The opening spring of a breaker hangs between two equal pins, one in a swinging crank 10 mm thick and one in a fixed lug 9.5 mm thick, both with a 10 mm hole; that makes 3,000 pins a year. The spring's end loops are of 4.5 mm wire, and its line of pull runs parallel to crank and lug, 19 mm out from their faces. The pull varies between 320 and 620 N at each of 10,000 operations, and one loop turns on its pin by about 40° and must not walk off it.

The pin is a cantilever: 620 N at 19 mm gives 11.8 N·m where it enters the hole. On the 10 mm section there (99 mm³) that is 119 MPa, which C45 bears. With 3,000 a year and three different diameters, it is turned from 16 mm bar.

The seat is 10.03 mm in diameter and 10 mm long, a press fit in the 10 mm hole. The spring pulls across the pin, never along it, so the fit needs no clip.

Beyond the seat the pin grows to 15 mm. This shoulder stops on the face of crank or lug and so sets the spring's distance, and it stiffens the free length.

The loop lies in a groove 5 mm wide and 10 mm across, 0.5 mm wider than the wire. Its 2.5 mm high sides keep the loop in place as the crank swings. The outer collar is 3.5 mm wide.

The part in build123d (millimetres):

```python
"""Hook pin."""

from build123d import *

CRANK_T = 10


def outline(points, plane=Plane.XY):
    """A closed outline through (u, v) or (u, v, corner radius)."""
    with BuildSketch(plane) as sketch:
        with BuildLine():
            Polyline(*[p[:2] for p in points], close=True)
        make_face()
        for u, v, radius in (p for p in points if len(p) == 3):
            fillet(sketch.vertices().sort_by_distance((u, v, 0))[0], radius)
    return sketch.sketch


def steps(z, *lengths):
    """The half section of a shaft that starts at z, from (diameter, z at which it ends), with both ends chamfered."""
    points, edge = [(0, z)], 0.5
    for d, end, *radius in lengths:
        points += [(d / 2, z, *radius), (d / 2, end, *radius)]
        z = end
    (r0, z0), (r1, z1) = points[1], points[-1]
    return outline([points[0], (r0 - edge, z0), (r0, z0 + edge), *points[2:-1], (r1, z1 - edge), (r1 - edge, z1), (0, z1)], Plane.XZ)


HOOK_AT = 24  # from the middle of its crank to the opening spring

with BuildPart() as pin:
    revolve(steps(-CRANK_T / 2, (10.03, CRANK_T / 2), (15, HOOK_AT - 2.5), (10, HOOK_AT + 2.5), (15, HOOK_AT + 6)), Axis.Z)

result = pin.part
```
